A robot's wrist body, 300 a year, bends ±130° in a fork 70 mm wide and holds two mitre gears, 21.4 mm across, that meet at its centre in grease. Along the bend axis from that centre, seen from the front, a reducer's 62 mm case reaches in to 20 mm on the left, and its output face at 17 mm has a 51.95 mm pilot 3 mm long and M4 threads every 60° on a 44 mm circle; on the right a shaft housing with a 55.95 mm pilot seats at 24 mm, its 28 mm snout ends at 20 mm, and its screws go through to the reducer. Ahead, a second housing, 25.95 mm across, reaches from 44 mm in to 20 mm, under a flange with eight M3 screws on a 57 mm circle, and a 3 mm gauge pin enters the right face 34.5 mm above the axis. The drive peaks at 37 N m; paint mist must stay out.

Three bores have to meet square at one point, so the body is a compact casting bored from three sides: A356, treated to T6 first. It is a drum 78 mm across and 66 mm wide, which leaves 2 mm to the fork on each side.

On the left, a 64 mm recess clears the reducer's case by 1 mm, and a 52 mm seat centres the output. On the right, a 56 mm seat takes the shaft housing, with a 30 mm gear room behind it. Long M4 screws clamp housing, body and reducer together. Only five of the six places are used, because the 26 mm front bore crosses the sixth. Five screws at 6 kN pass 5 × 6,000 × 0.15 × 0.022 = 99 N m by friction, against 37.

Each of the three joint faces has a groove for a 33 × 1.5 mm O-ring, inside the screws. M6 threads above and below let grease in and out. A reamed 3 mm hole takes the gauge pin.

CAD program (CadQuery, mm):

```python
"""Wrist body. The origin is the centre where the gears meet.

x is the bend axis (J5), with the reducer at -x; the front looks to -y, along the tool's axis (J6); z is up.
"""

import math
import cadquery as cq


def polar(r, angle):
    return r * math.cos(math.radians(angle)), r * math.sin(math.radians(angle))


def ring(pcd, count, first=0):
    return [polar(pcd / 2, first + 360 * k / count) for k in range(count)]


DRAFT = 1.5
STOCK = 3
LEAD = 0.5
OVER = 1
PITCH = {3: 0.5, 4: 0.7, 5: 0.8, 6: 1, 8: 1.25, 10: 1.5, 12: 1.75, 16: 1.5}  # M16 is fine
TAP_DRILL = {3: 2.5, 4: 3.3, 5: 4.2, 6: 5, 8: 6.8, 10: 8.5, 12: 10.2, 16: 14.5}
CLEARANCE = {3: 3.4, 4: 4.5, 5: 5.5, 6: 6.6, 8: 9, 10: 11, 16: 18.5}
ZERO_PIN = 3
WRIST_RING = (33, 1.5)
RING_GROOVE = {2: (2.5, 1.5), 1.5: (2, 1.15)}  # width and depth by cord: squeezed 25 and 23%, filled to 84 and 77%
UNIT_D = 62
UNIT_PCD = 69
J5_OUT, J5_OUT_D, J5_CASE = -17, 52, -20
WRIST_D, WRIST_HALF, NOSE_D, NOSE_Y = 78, 33, 66, -44
WRIST_BOLTS = ring(44, 6)[:3] + ring(44, 6)[4:]  # the J6 shaft lies where the sixth would be
TRUNNION_D = 56
TRUNNION_SEAT = 24
BEVEL_ROOM = 30
SLEEVE_D = 26
J5_ZERO = [(0, UNIT_PCD / 2)]
NOSE_PCD = 57
NOSE_BOLTS = ring(NOSE_PCD, 8, 22.5)


def turned(points, axis):
    """A profile of points (x, y) revolved about an axis through the origin."""
    return cq.Workplane("XY").polyline(points).close().revolve(360, (0, 0, 0), axis)


def ring_groove(face):
    """The groove of a face O-ring."""
    width, depth = RING_GROOVE[WRIST_RING[1]]
    middle = sum(WRIST_RING) / 2
    return face.circle(middle + width / 2).circle(middle - width / 2).extrude(-depth)


# The casting is drafted both ways from its parting at x = 0
end = WRIST_HALF + STOCK
end_r = WRIST_D / 2 - end * math.tan(math.radians(DRAFT))
casting = (
    turned([(-end, 0), (-end, end_r), (0, WRIST_D / 2), (end, end_r), (end, 0)], (1, 0, 0))
    .union(cq.Workplane("XZ").circle(NOSE_D / 2 - LEAD).extrude(-NOSE_Y))
    .edges(cq.selectors.BoxSelector((-34, -43, -34), (34, 0, 34), boundingbox=True))
    .fillet(3)
)
body = casting.intersect(cq.Workplane("XY").box(2 * WRIST_HALF, 2 * WRIST_D, 2 * WRIST_D))

# J5 side
case, seat_r = J5_CASE + LEAD, J5_OUT_D / 2
j5_bore = turned(
    [
        (-WRIST_HALF, 0),
        (-WRIST_HALF, UNIT_D / 2 + 1),
        (case, UNIT_D / 2 + 1),
        (case, seat_r + LEAD),
        (case + LEAD, seat_r),
        (J5_OUT, seat_r),
        (J5_OUT, 0),
    ],
    (1, 0, 0),
)
body = body.cut(j5_bore).cut(ring_groove(cq.Workplane("ZY", origin=(J5_OUT, 0, 0))))

# J6 side
j6_bore = turned(
    [
        (WRIST_HALF, 0),
        (WRIST_HALF, TRUNNION_D / 2 + LEAD),
        (WRIST_HALF - LEAD, TRUNNION_D / 2),
        (TRUNNION_SEAT, TRUNNION_D / 2),
        (TRUNNION_SEAT, BEVEL_ROOM / 2),
        (-13, BEVEL_ROOM / 2),
        (-13, 0),
    ],
    (1, 0, 0),
)
wrist_bolts = (
    cq.Workplane("YZ", origin=(TRUNNION_SEAT, 0, 0))
    .pushPoints(WRIST_BOLTS)
    .circle(CLEARANCE[4] / 2)
    .extrude(-(TRUNNION_SEAT - J5_OUT + OVER))
)
zero_pin = (
    cq.Workplane("YZ", origin=(WRIST_HALF, 0, 0))
    .pushPoints(J5_ZERO)
    .circle(ZERO_PIN / 2)
    .extrude(-(5 + 1))
)
body = (
    body.cut(j6_bore)
    .cut(wrist_bolts)
    .cut(ring_groove(cq.Workplane("YZ", origin=(TRUNNION_SEAT, 0, 0))))
    .cut(zero_pin)
)

# Front
sleeve_bore = turned(
    [
        (0, NOSE_Y),
        (SLEEVE_D / 2 + LEAD, NOSE_Y),
        (SLEEVE_D / 2, NOSE_Y + LEAD),
        (SLEEVE_D / 2, NOSE_Y + 40),
        (0, NOSE_Y + 40),
    ],
    (0, 1, 0),
)
front = cq.Workplane("XZ", origin=(0, NOSE_Y, 0))
nose_threads = front.pushPoints(NOSE_BOLTS).circle(3 / 2).extrude(-9)
nose_drills = (
    cq.Workplane("XZ", origin=(0, NOSE_Y, 0))
    .pushPoints(NOSE_BOLTS)
    .circle(TAP_DRILL[3] / 2)
    .extrude(-(9 + 3 * PITCH[3]))
)
body = (
    body.cut(sleeve_bore)
    .cut(nose_threads)
    .cut(nose_drills)
    .cut(ring_groove(cq.Workplane("XZ", origin=(0, NOSE_Y, 0))))
)

# grease in and out
ports = cq.Workplane("XY").center(4, 0).circle(6 / 2).extrude(WRIST_D / 2 + OVER, both=True)
body = body.cut(ports)

result = body
```
